A welding robot carries its wire feeder on top of the elbow; this part joins the two. Take the middle of the elbow's four bosses as the datum, with x toward the rear.
- Elbow bosses: M8 threads at x = ±35, y = ±31 mm, all in one plane, on two pads 24 mm wide that run across.
- Feeder: four M8 screws at x = -121 and +139, y = ±35 mm. They come from above through loose spacers, 15 mm across and 22 mm high.
- Feeder mass 6 kg, its centre at x = +9 and 103 mm above the bosses. Allow 3 g in any direction when the arm stops hard.
- Nothing may stand higher than the spacers.
- Spatter and dust; mass counts, since the arm lifts it.
- Yearly need: 400.

Both bolt patterns lie in parallel planes, so a flat plate is enough. I make it 287 x 116 x 8 mm in 6061-T6, laser-cut, with the threads tapped in a jig and a powder coat against dirt and spatter.

The rear overhang bends the plate most. At 3 g the feeder weighs about 180 N, and half of that plus the tilting load puts about 156 N on the rear pair of screws, 104 mm behind the elbow screws. Across the section through those holes that is 156 × 104 / (98 × 8² / 6) = 16 MPa, and the end sags by about 0.3 mm.

The same 8 mm gives the feeder's M8 threads one diameter of engagement, so no nuts are needed underneath. The elbow screws pass through 9 mm holes. Their heads and washers stand 9.6 mm high, well under the 22 mm spacers. Corners are rounded to 12 mm.

CAD program (build123d, mm):

```python
"""Feeder plate. Its underside lies on the elbow's bosses at z = 0, and the middle of the four bosses is at x = -94, y = 0; x runs toward the rear."""

import math
from collections import namedtuple
from build123d import *

Round = namedtuple("Round", "u v r")  # a hub that an outline wraps round; a negative radius is hollow


def grid(us, vs):
    return [(u, v) for u in us for v in vs]


def oblong(u0, v0, u1, v1, r=0):
    return [(u0, v0, r), (u1, v0, r), (u1, v1, r), (u0, v1, r)]


CLEAR = {3: 3.4, 4: 4.5, 5: 5.5, 6: 6.6, 8: 9, 10: 11}
FEEDER_THICK = 8
FEEDER_PLAN = oblong(-229, -58, 58, 58, 12)
FEEDER_SCREWS, FEEDER_POSTS = grid((-129, -59), (-31, 31)), grid((-215, 45), (-35, 35))


def corners(outline, inset=0.0, least=1):
    """An anticlockwise outline of corners (u, v, radius) and hubs, moved in by inset, as (start, end, centre, signed radius) of each bend."""
    def normal(a, b):
        ra, rb = (p.r if isinstance(p, Round) else 0 for p in (a, b))
        angle = math.atan2(b[1] - a[1], b[0] - a[0]) - math.acos((ra - rb) / math.dist(a[:2], b[:2]))
        return complex(math.cos(angle), math.sin(angle))

    bends = []
    for before, point, after in zip(outline[-1:] + outline[:-1], outline, outline[1:] + outline[:1]):
        n0, n1, centre = normal(before, point), normal(point, after), complex(*point[:2])
        if isinstance(point, Round):
            radius = point.r - inset
        else:
            turn = n1 / n0
            radius = point[2] and (max(point[2] - inset, least) if turn.imag > 0 else min(-point[2] - inset, -least))
            centre -= (inset + radius) * (n0 + n1) / (1 + turn.real)
        bends.append((centre + radius * n0, centre + radius * n1, centre, radius))
    return bends


def level(axis, at):
    """The plane square to an axis; its u and v are the other two coordinates, in the order x, y, z."""
    return {"X": Plane.YZ.offset(at), "Y": Plane.XZ.offset(-at), "Z": Plane.XY.offset(at)}[axis]


def sketch(outline, axis="Z", at=0.0, inset=0.0):
    if len(outline) == 1:
        return Face(Wire.make_circle(outline[0].r - inset, level(axis, at).shift_origin(point(axis, outline[0][:2], at))))
    plane, bends, edges = level(axis, at), corners(outline, inset), []
    spot = lambda p: plane.from_local_coords((p.real, p.imag))
    for (start, end, centre, radius), following in zip(bends, bends[1:] + bends[:1]):
        if abs(end - start) > 1e-6:
            bulge = (end - start) * (-1j if radius > 0 else 1j)
            edges.append(Edge.make_three_point_arc(spot(start), spot(centre + bulge / abs(bulge) * abs(radius)), spot(end)))
        if abs(following[0] - end) > 1e-6:
            edges.append(Edge.make_line(spot(end), spot(following[0])))
    return Face(Wire(edges))


def point(axis, spot, at):
    return level(axis, at).from_local_coords(spot)


def way(side):
    return Vector(*(float(side[0] + "1") * (side[1] == name) for name in "XYZ"))


def section(profile):
    """Half the section of a round piece, from corners (radius, height) or (radius, height, rounding)."""
    points = [(*p, 0)[:3] for p in profile]
    area = sum(a[0] * b[1] - b[0] * a[1] for a, b in zip(points, points[1:] + points[:1]))
    return sketch(points if area > 0 else points[::-1], "Y")


def turned(profile, axis="Z", centre=(0, 0)):
    along = way("+" + axis)
    return Solid.revolve(section(profile), 360, Axis.Z).moved(Location(Plane(point(axis, centre, 0), x_dir=level(axis, 0).x_dir, z_dir=along)))


def disc(d, axis, start, end, centre=(0, 0), bore=0):
    return turned([(bore / 2, start), (d / 2, start), (d / 2, end), (bore / 2, end)], axis, centre)


def pin_holes(spots, d, axis, start, end):
    """Plain through holes in the piece that is being built."""
    add([disc(d, axis, start, end, spot) for spot in spots], mode=Mode.SUBTRACT)


Flat = namedtuple("Flat", "outline thickness holes windows taps", defaults=[(), (), ()])
FEEDER_PLATE = Flat(FEEDER_PLAN, FEEDER_THICK, [(FEEDER_SCREWS, CLEAR[8])], [], [(FEEDER_POSTS, 8)])
flat = FEEDER_PLATE

with BuildPart() as plate:
    extrude(sketch(flat.outline), flat.thickness, dir=(0, 0, 1))
    for window in flat.windows:
        extrude(sketch(window), flat.thickness, dir=(0, 0, 1), mode=Mode.SUBTRACT)
    for spots, d in (*flat.holes, *flat.taps):
        pin_holes(spots, d, "Z", 0, flat.thickness)

result = plate.part
```
